- A robot must swivel a full 360 degrees and then stop hard, 3 degrees past either end. This lever hangs under the turning part and makes that possible.
- Datum: its pivot, a 20 mm pin, 196 mm from the swivel axis; x points outwards.
- A fixed upright pin, 38 mm across, passes 52 mm outside the pivot. It has to push the lever over by 50 degrees and then be held.
- Two fixed posts, 38 mm across, stand at (3.7, ±52.9) to stop the lever.
- Slot for the lever: 21 mm high.
- The reducer's case lies 20 mm inside the pivot.
- Worst load: 62 kN between upright pin and lever. The lever must not let the pin cam past.
- Dust and grease; 400 a year.

The pin meets the lever from either side, so the lever is symmetrical. It has two throats of 19 mm radius, centred 53 mm from the pivot at 36 degrees either side. Pushed over by 50 degrees, one throat closes round a post. The other then lies at 14 degrees, exactly where the pin stands 3 degrees past the full turn. A horn beyond the throats bears square on the pin and can't slip off it.

Pin and post then pull the lever straight away from its pivot, with about 86 kN. The neck between the throats is 24 mm wide and sees 177 MPa. The weakest place is the hub, 34 mm wide with a 20.3 mm hole: 86,000 / (13.7 × 20) = 314 MPa. Wear plate of 450 HB bears that easily and resists dents from the pin.

It is laser-cut from 20 mm plate, which leaves 0.5 mm above and below in the slot. The hub's 17 mm radius clears the reducer by 3 mm.

The model, in build123d:

```python
"""Stop lever. The origin is not the pivot: it lies on the swivel axis, level with the robot's mounting face.

x points outwards through the pivot, at x = 196, and z up; the lever's middle is at z = 223.5.
"""

import math
from typing import NamedTuple
from build123d import *

PITCH = {3: 0.5, 4: 0.7, 5: 0.8, 6: 1, 8: 1.25, 10: 1.5, 12: 1.75, 16: 2, 20: 2.5}
PIN_COLLAR = 1
LEAD = 0.5
END_FLOAT = 0.3
MIDDLE = (0, 0)


class Facing(NamedTuple):
    """A face that is cut right across the piece."""
    name: str
    side: str
    level: float
    frame: Location = Location()


class Bore(NamedTuple):
    """A round recess. One with a mouth is an H7 seat with a lead-in there."""
    name: str
    side: str
    d: float
    level: float
    mouth: float | None = None
    centre: tuple = MIDDLE
    frame: Location = Location()


class Spigot(NamedTuple):
    """A pilot that is left standing on a round flange."""
    name: str
    side: str
    d: float
    level: float
    mouth: float
    flange: float
    frame: Location = Location()


class Pocket(NamedTuple):
    name: str
    side: str
    circles: list
    level: float
    frame: Location = Location()


class Holes(NamedTuple):
    """Kinds: drilled, reamed, flat (counterbore), tapped (through), blind (tapped)."""
    kind: str
    side: str
    level: float
    spots: list
    d: float
    depth: float
    frame: Location = Location()
    fine: float = 0

    @property
    def pitch(self):
        return self.fine or PITCH.get(self.d, 0)

    def mate(self):
        """The same holes in the piece across the joint."""
        return self._replace(side=opposite(self.side))

    def collar_rooms(self, skip=0):
        """Recesses for the collars of the pins; a plain dowel's hole is skipped."""
        return self._replace(kind="flat", spots=self.spots[skip:], d=self.d + 3 * PIN_COLLAR, depth=PIN_COLLAR + END_FLOAT)


def sign(side):
    return 1 if side[0] == "+" else -1


def opposite(side):
    return ("-" if side[0] == "+" else "+") + side[1]


def polar(radius, angle, centre=MIDDLE):
    return centre[0] + radius * math.cos(math.radians(angle)), centre[1] + radius * math.sin(math.radians(angle))


def rounded(corners):
    """The outline of a polygon whose corners (u, v, radius) are rounded."""
    circles = []
    for before, (u, v, r), after in zip(corners[-1:] + corners, corners, corners[1:] + corners):
        back, on = (Vector(p[0] - u, p[1] - v).normalized() for p in (before, after))
        centre = Vector(u, v) + (back + on) * (r / abs(on.cross(back).Z))
        circles.append((centre.X, centre.Y, math.copysign(r, on.cross(back).Z)))
    return circles


def box(u0, u1, v0, v1, r):
    return rounded([(u0, v0, r), (u1, v0, r), (u1, v1, r), (u0, v1, r)])


def square(size, r, centre=MIDDLE):
    return box(centre[0] - size / 2, centre[0] + size / 2, centre[1] - size / 2, centre[1] + size / 2, r)


def both_v(half):
    return half + [(u, -v, *rest) for u, v, *rest in half[::-1] if v]


J1_PIN_D = 38
STOP_FACE, STOP_FLOOR, STOP_ROOF, LEVER_THICK = 188, 213, 234, 20
LEVER_PIVOT = (196, 0)
LEVER_HUB = 17
LEVER_REACH = 53
LEVER_SPREAD = 36
LEVER_LEVEL = (STOP_FLOOR + STOP_ROOF) / 2
STOP_LEVER = both_v([(264, 0, 16), (262, 22, 3), (*polar(LEVER_REACH, LEVER_SPREAD, LEVER_PIVOT), -J1_PIN_D / 2), (*LEVER_PIVOT, LEVER_HUB)])
PIVOT_D = 20


def point(axis, level, spot=MIDDLE):
    u, v = spot
    return Vector({"X": (level, u, v), "Y": (u, level, v), "Z": (u, v, level)}[axis[-1]])


def way(side):
    return point(side, sign(side))


def plane(axis, level):
    return {"X": Plane.YZ.offset(level), "Y": Plane.XZ.offset(-level), "Z": Plane.XY.offset(level)}[axis[-1]]


def facing(side, level, spot=MIDDLE):
    """A place on a face, with its z pointing to side."""
    return Plane(point(side, level, spot), plane(side, 0).x_dir, way(side)).location


def outline(circles, inset=0, on=Plane.XY):
    """The sketch that arcs and tangents round the circles enclose."""
    circles = [(u, v, r - inset) for u, v, r in circles]
    with BuildSketch(on) as sketch:
        if len(circles) == 1:
            with Locations(circles[0][:2]):
                Circle(circles[0][2])
        else:
            pairs = list(zip(circles, circles[1:] + circles))
            normals = [math.degrees(math.atan2(b[1] - a[1], b[0] - a[0]) - math.acos((a[2] - b[2]) / math.dist(a[:2], b[:2])))
                       for a, b in pairs]
            with BuildLine():
                for (a, b), arrive, leave in zip(pairs, normals[-1:] + normals, normals):
                    turn = (leave - arrive) % 360 - (360 if a[2] < 0 else 0)
                    if a[2]:
                        ThreePointArc(*(polar(a[2], arrive + turn * share, a) for share in (0, 0.5, 1)))
                    Line(polar(a[2], leave, a), polar(b[2], leave, b))
            make_face()
    return sketch.sketch


def prism(axis, circles, start, end, inset=0):
    with BuildPart() as part:
        extrude(outline(circles, inset, plane(axis, start)), abs(end - start), dir=point(axis, end - start).normalized())
    return part.part


def spun(axis, circles, centre=MIDDLE):
    """A body of revolution, from its outline in (radius, level)."""
    with BuildPart() as part:
        revolve(outline(circles, on=Plane.XZ), Axis.Z)
    return facing("+" + axis, 0, centre) * part.part


def revolved(corners):
    return spun("Z", [(r, level, 0) for r, level in corners])


def drilled_depth(holes):
    """How deep the full diameter of the drill goes before a tap or reamer."""
    return holes.depth + {"blind": 2 * holes.pitch, "reamed": 1}.get(holes.kind, 0)


def drill_size(holes):
    return holes.d - {"blind": holes.pitch, "tapped": holes.pitch, "reamed": 0.2}.get(holes.kind, 0)


def removed(cut):
    """The solids that a machined feature takes away."""
    far = 400
    if isinstance(cut, Holes):
        r, core, deep = cut.d / 2, drill_size(cut) / 2, drilled_depth(cut)
        tip = [(0, -cut.depth)]
        if deep > cut.depth:
            tip = [(0, -deep - core * math.tan(math.radians(20))), (core, -deep), (core, -cut.depth)]
        hole = revolved([*tip, (r, -cut.depth), (r, 0), (0, 0)])
        return [cut.frame * facing(cut.side, cut.level, spot) * hole for spot in cut.spots]
    if isinstance(cut, (Facing, Pocket)):
        circles = square(5000, 0) if isinstance(cut, Facing) else cut.circles
        return [cut.frame * prism(cut.side, circles, cut.level, cut.level + sign(cut.side) * far)]
    r = cut.d / 2
    if isinstance(cut, Spigot):
        high = abs(cut.mouth - cut.level)
        ring = [(r, 0), (cut.flange / 2, 0), (cut.flange / 2, high), (r - LEAD, high), (r, high - LEAD)]
        return [cut.frame * facing(cut.side, cut.level) * revolved(ring)]
    wall = [(r, far)]
    if cut.mouth is not None:
        high = abs(cut.mouth - cut.level)
        wall = [(r, high - LEAD), (r + LEAD, high), (r + LEAD, far)]
    return [facing(cut.side, cut.level, cut.centre) * revolved([(0, 0), (r, 0), *wall, (0, far)])]


def machine(*cuts):
    """Cuts faces, seats, pockets and holes into the part that is being built."""
    for cut in cuts:
        add(removed(cut), mode=Mode.SUBTRACT, clean=False)


with BuildPart() as part:
    extrude(outline(STOP_LEVER, on=plane("Z", LEVER_LEVEL)), LEVER_THICK / 2, both=True)
    machine(Bore("pivot hole", "+Z", PIVOT_D + 0.3, STOP_FACE, None, LEVER_PIVOT))

result = part.part
```
